Core of a short screw that cuts and moves wet mortar. It is driven and supported at its rear end only, and comes off daily for washing. The datum is that rear end.

- Drive spindle: 19.95 mm diameter, reaching 32 mm into the core. An M6 cross bolt passes through both, 8.5 mm from the datum.
- Flights: 304 stainless, 3 mm thick, 118 mm outside, four turns at 38.5 mm pitch, from 11 to 168 mm. They are welded on, their rear edge a quarter turn from the cross bolt, whose 10 mm head would otherwise meet it.
- Torque: 8 N m steady, 20 N m peak.
- Side force: 500 N at the front end, when a stone stops the sweep.
- Wet cement, sand, daily hosing.
- The core must slide off by hand after welding and after months of use.
- 300 a year.

Side force decides the section. I take 304 tube, 25.4 × 3.175 mm, which welds to the flights and resists wet cement. Where the spindle ends, the moment is 500 × 137.5 = 68,750 N mm. The socket leaves a 25.4 / 20 mm section of 990 mm³, so the stress is 69 MPa, about a third of yield.

The tube's own bore is 19.05 mm. Opening it to 20 mm costs little wall and gives a sliding fit on the spindle. The socket is 34 mm deep, so the spindle never bottoms, and a lead-in helps a muddy hand find it.

A 6.2 mm cross hole takes the bolt. At 20 N m each wall passes about 880 N, or 54 MPa on the 2.7 mm that is left.

The tube is sawn to 169.5 mm, just past the last flight. The socket is reamed and the hole drilled after welding, since the heat would pull both out of true.

A 304 disc, 19 mm across and 3 mm thick, shuts the front end. Through an open 19.05 mm bore, mortar can pack in, set against the spindle and creep into the sliding fit, and the core then won't come off by hand. The disc is welded in tight all round, before the socket is reamed.

The model, in CadQuery:

```python
"""Auger tube. z = 0 is its rear end."""

import cadquery as cq

LEAD_IN = 0.5
DISC_T = 3  # welded into the front end, to keep mortar out of the bore
TUBE_D, TUBE_WALL, TUBE_X, SPINDLE_D, SOCKET_L, CROSS_BOLT_X = 25.4, 3.175, (-390, -220.5), 20, 34, -229

length = TUBE_X[1] - TUBE_X[0]
cross_bolt = (
    cq.Workplane("XZ", origin=(0, 0, CROSS_BOLT_X - TUBE_X[1]))
    .circle(6.2 / 2)
    .extrude(TUBE_D, both=True)
)

result = (
    cq.Workplane("XY")
    .circle(TUBE_D / 2)
    .extrude(-length)
    .faces(">Z")
    .workplane(origin=(0, 0, 0))
    .hole(TUBE_D - 2 * TUBE_WALL, length - DISC_T)
    .faces(">Z")
    .workplane(origin=(0, 0, 0))
    .cskHole(SPINDLE_D, SPINDLE_D + 2 * LEAD_IN, 90, SOCKET_L)
    .cut(cross_bolt)
)
```
